On a hand-fed double-end tenoning machine, two stations slide along a bed on flat steel ways. This part keeps a station from tipping off them. Distances are from the way's outer edge.

- The way is 16 mm thick and overhangs the side of the bed by 15 mm. The part must not touch the bed.
- It hangs from an iron lip of the saddle, 650 mm long, which reaches 40 mm outward and is solid for 46 mm upward. The lip's underside lies 0.05 mm below the way's.
- On one side, the lip starts 6.5 mm out, and a loose gib 6 mm thick stands between it and the way. The part keeps the gib from dropping out. M8 screws cross the lip to the gib, 8 mm above the lip's underside, 75 and 225 mm to either side of the middle and 190 mm to one side.
- A drawn-back table with work tips the station with 470 N·m. Over the 250 mm between the ways' outer edges that is 1.9 kN, pressing down on the part.
- The same part serves both sides of both saddles, in wood dust.
- 240 a year.

The part has to reach under the way and hold 1.9 kN, so a plain strip is enough. It is bright flat bar in S235, 50 x 8 mm, sawn to 636 mm, drilled in a jig and painted, except on its upper face. That stays bright and bolts straight onto the lip, which leaves the 0.05 mm of running clearance under the way.

The strip laps the way by 11 mm and stays 4 mm clear of the bed. Five 11 mm holes for M10 bolts lie 20 mm outside the way's edge, which puts the row 6 mm off the strip's middle. The load acts about 25.5 mm from that row: 1900 x 25.5 = 48 N·m. On a section 581 x 8 mm, less the holes, that is about 8 MPa.

The bolts are 150 mm apart, starting from the middle. They therefore pass between the screws at 75 and 225 mm, and miss the one at 190 mm by 40 mm.

The part in OpenSCAD (millimetres):

```openscad
// Keeper. The origin is the middle of its underside, and y points outward: the way's outer edge is at y = -14.
// BED_W, KEEPER_BOLT_Y and KEEPER_Y are laid out from the middle of the bed.

$fn = 96;

CLEAR = 11;  // ISO 273 clearance hole for M10
BED_W = 200;
BED_LEDGE = 10;  // widens the seat of each way
SADDLE_X = [-130, 520];
SADDLE_L = SADDLE_X[1] - SADDLE_X[0];
KEEPER_W = 50;
KEEPER_T = 8;
KEEPER_BOLT_Y = 145;
KEEPER_BOLTS = [-300, -150, 0, 150, 300];
KEEPER_Y = BED_W / 2 + BED_LEDGE + 4 + KEEPER_W / 2;
STRIP_L = SADDLE_L - 14;  // 7 short of the saddle at each end
eps = 0.01;

module keeper() {
    difference() {
        translate([-STRIP_L / 2, -KEEPER_W / 2, 0])
            cube([STRIP_L, KEEPER_W, KEEPER_T]);

        // bolts
        for (x = KEEPER_BOLTS)
            translate([x, KEEPER_BOLT_Y - KEEPER_Y, -eps])
                cylinder(d = CLEAR, h = KEEPER_T + 2 * eps);
    }
}

keeper();
```
